Outer skin for the left flank of a narrow footway vehicle, white outside. Positions are x from the centreline, y back from the front lip and z up from the ground, in mm. Five M6 standoffs carry it: at x 334, y 626 and 904, each at z 300 and 650; and at x 324, y 1,170, z 740. A bracket on the frame is glued inside its front end, near y 75, z 240, and strips that are screwed to the cabin liner's rim are glued inside its upper edge from y 230 to 1,045. Nose and rear cover end at x 263, and the flank must wrap round to meet both with a small gap. The cabin liner's rim lies just inside its upper edge and rises from y 221, z 778 by y 399, z 954 to y 840, z 1,164. Nothing may pass x 350. Wheels of 300 mm turn at y 290 and 1,240, z 150, and rise by 98 mm; the front one also steers out past the skin. Sun, rain and leaning people; five a year.

Five large curved skins a year suit vacuum forming over a one-sided tool. I choose ASA because it keeps its colour in sunlight, and co-extruded sheet, white on black, needs no paint. The sheet is 4 mm thick, since the panel is over 1.3 m long.

The skin curls inward at both ends to x 267, which leaves 4 mm to nose and rear cover and stiffens those edges. Over the front wheel its inside lies no further out than x 346, so the outside keeps to the 350 mm limit.

A router cuts the outline. Both wheel openings reach z 408, which is 10 mm over a fully raised tyre. The rear one runs out to the back edge. The upper edge follows the liner's rim.

Five holes take flanged collars, so the M6 screws clamp metal and do not crush the plastic. Four of the holes leave room for sun and frost: ASA moves about 0.07 mm per metre and kelvin more than the aluminium frame, which makes 1.1 mm at 30 K over the 544 mm from y 626 to 1,170, and in 8 mm holes the 7.6 mm collars would leave 0.4 mm, so the panel would bow or strain its holes. So only the hole at y 904, z 650 is 8 mm and holds the panel in place, and the other four are 10 mm: that gives 1.2 mm each way, the furthest hole needs 0.9 mm, and the collars' 14 mm flanges still cover them. Behind the sheet, standoffs of 10 mm across flats would bear on a 10 mm hole's edge with their corners alone, on 8 mm², which is too little under a leaning person. I ask their designer for 13 mm across flats at the same length: that bears on 68 mm², and its 15 mm corners still pass the 16 mm holes in the frame's shear plates. The front bracket must give way too, for it sits 925 mm from that fixed hole and the panel moves 1.9 mm there. I ask its designer to cut it back to stand 4 mm clear of the skin, and have it glued on its outer side only, with a 4 mm bed of elastic polyurethane on primer, which then shears by half its thickness. Neither the wider standoffs nor the cut-back bracket is drawn yet, and the panel must not be fitted without them. The strips can stay, since the liner's ABS moves much as ASA does.

CAD program (CadQuery, mm):

```python
"""Left side panel."""

import cadquery as cq

SIDE_WALL = 4
FRONT_AXLE_Y = 290
REAR_AXLE_Y = 1240
TUBE = 40
ANCHOR_BEAM_Z = 740
COLUMN_Y = 316
MEMBER_Y = (FRONT_AXLE_Y + COLUMN_Y + TUBE / 2, REAR_AXLE_Y - COLUMN_Y - TUBE / 2)
PANEL_BOLT_Z = (300, 650)
SIDE_X, HAUNCH_X, OPENING_X, SILL_Z = 334, 324, 267, 208
SIDE_ROWS = [(170, 30, 1, 338, 334, 324, 1378), (230, 25, 1, 343, 334, 324, 1378), (300, 21, 1, 346, 334, 324, 1378), (380, 24, 1, 346, 334, 324, 1378),
             (450, 40, 1, 346, 334, 324, 1378), (510, 62, 1, 342, 334, 324, 1378), (570, 91, 1, 333, 334, 324, 1378), (630, 120, 1, 331, 334, 324, 1378),
             (690, 144, 1.1, 331, 334, 324, 1378), (745, 162, 1.4, 331, 334, 324, 1378), (800, 194, 1.8, 330, 333, 324, 1376), (870, 250, 2.1, 328, 330, 324, 1372),
             (960, 335, 2.6, 326, 327, 323, 1364), (1050, 440, 3, 325, 325, 321, 1352), (1130, 550, 3.3, 323, 323, 319, 1338), (1190, 660, 3.4, 317, 317, 314, 1324)]
SIDE_STATIONS = (250, 400, 480, 560, 700, 840, 940, 1010, 1090, 1140, 1200, 1250)
SIDE_TRIM = [(0, 196, 0), (0, 660, 0), (135, 664, 30), (181, 710, 100), (213, 779, 200), (395, 957, 500), (650, 1118, 400), (840, 1168, 200), (1420, 1168, 0),
             (1420, 408, 0), (1130, 408, 110), (1062, 190, 0), (472, 190, 0), (410, 408, 110), (170, 408, 90), (127, 234, 20), (45, 218, 40)]
ANCHOR_POST_Y = 1170


def outline(corners):
    """A sketch from clockwise corners (x, y, radius)."""
    points = [c[:2] for c in reversed(corners)]
    sketch = cq.Sketch().polygon(points + points[:1])
    for x, y, radius in corners:
        if radius:
            sketch = sketch.reset().vertices(cq.selectors.NearestToPointSelector((x, y, 0))).fillet(radius)
    return sketch.reset()


def box(x, y, z):
    """A block between two values of each coordinate."""
    size = [abs(b - a) for a, b in (x, y, z)]
    return cq.Workplane().box(*size, centered=False).translate((min(x), min(y), min(z)))


def faired(rows, steps=4):
    """Rows at close steps along the fair curve (a cubic B-spline) that the given rows steer."""
    spans = len(rows) - 3
    knots, fine = [0] * 3 + list(range(spans + 1)) + [spans] * 3, []
    for step in range(spans * steps + 1):
        t, k = step / steps, min(step // steps, spans - 1)
        near = list(rows[k:k + 4])
        for level in (1, 2, 3):
            for j in range(3, level - 1, -1):
                share = (t - knots[j + k]) / (knots[j + k + 4 - level] - knots[j + k])
                near[j] = tuple(a + share * (b - a) for a, b in zip(near[j - 1], near[j]))
        fine.append(near[3])
    return fine


def section(poles):
    """A wire along the cubic B-spline that the poles steer."""
    points = [cq.Vector(*p) for p in faired([p.toTuple() for p in poles], 1)]
    tangents = [(poles[1] - poles[0]) * 3, (poles[-1] - poles[-2]) * 3]
    parameters = [float(i) for i in range(len(points))]
    edge = cq.Edge.makeSpline(points, tangents=tangents, parameters=parameters, scale=False)
    return cq.Wire.assembleEdges([edge])


def skin(net):
    """A smooth face lofted through evenly spaced sections that a net of points steers."""
    rows = [[cq.Vector(*p) for p in row] for row in zip(*(faired(column, 24) for column in zip(*net)))]
    run = [0]
    for a, b in zip(rows, rows[1:]):
        run.append(run[-1] + sum((q - p).Length for p, q in zip(a, b)))
    count, sections = 2 * len(net), []
    for k in range(count + 1):
        reached = run[-1] * k / count
        i = min(sum(r <= reached for r in run), len(run) - 1)
        share = (reached - run[i - 1]) / (run[i] - run[i - 1])
        sections.append(section([p + (q - p) * share for p, q in zip(rows[i - 1], rows[i])]))
    return cq.Workplane(obj=cq.Solid.makeLoft(sections)).faces("%BSPLINE").val()


def side_skin():
    net = []
    for z, front, run, fender, flank, haunch, rear in SIDE_ROWS:
        start = front + 75 * run
        squeeze = min(1, (SIDE_STATIONS[-1] - start - 60) / (SIDE_STATIONS[-1] - SIDE_STATIONS[0]))
        row = [(250, front - 6 * run), (0.6 * 250 + 0.4 * fender, front + 4 * run), (fender - 14, front + 13 * run), (fender, front + 36 * run), (fender, start)]
        row += [(x, SIDE_STATIONS[-1] - (SIDE_STATIONS[-1] - y) * squeeze) for x, y in zip([fender] * 2 + [flank] * 6 + [haunch] * 4, SIDE_STATIONS)]
        row += [(haunch - 4, rear - 44), (haunch - 20, rear - 12), (250, rear + 4)]
        net.append([(x, y, z) for x, y in row])
    return skin(net)


SIDE_BOLTS = [(SIDE_X, y, z) for y in MEMBER_Y for z in PANEL_BOLT_Z] + [(HAUNCH_X, ANCHOR_POST_Y, ANCHOR_BEAM_Z)]
FIXED_BOLT = (SIDE_X, MEMBER_Y[1], PANEL_BOLT_Z[1])  # holds the panel in place; at the others it slides in sun and frost


def make_left_side_panel():
    face = side_skin()
    outward = 1 if face.normalAt().x > 0 else -1
    trim = cq.Workplane("YZ", origin=(200, 0, 0)).placeSketch(outline(SIDE_TRIM)).extrude(200)
    panel = (
        cq.Workplane(obj=face.thicken(outward * SIDE_WALL))
        .intersect(box((OPENING_X, 400), (-50, 1500), (SILL_Z, 1300)))
        .intersect(trim)
    )
    for x, y, z in SIDE_BOLTS:
        d = 8 if (x, y, z) == FIXED_BOLT else 10
        panel = panel.cut(cq.Workplane("YZ", origin=(x - 1, y, z)).circle(d / 2).extrude(SIDE_WALL + 2))
    return panel


result = make_left_side_panel()
```
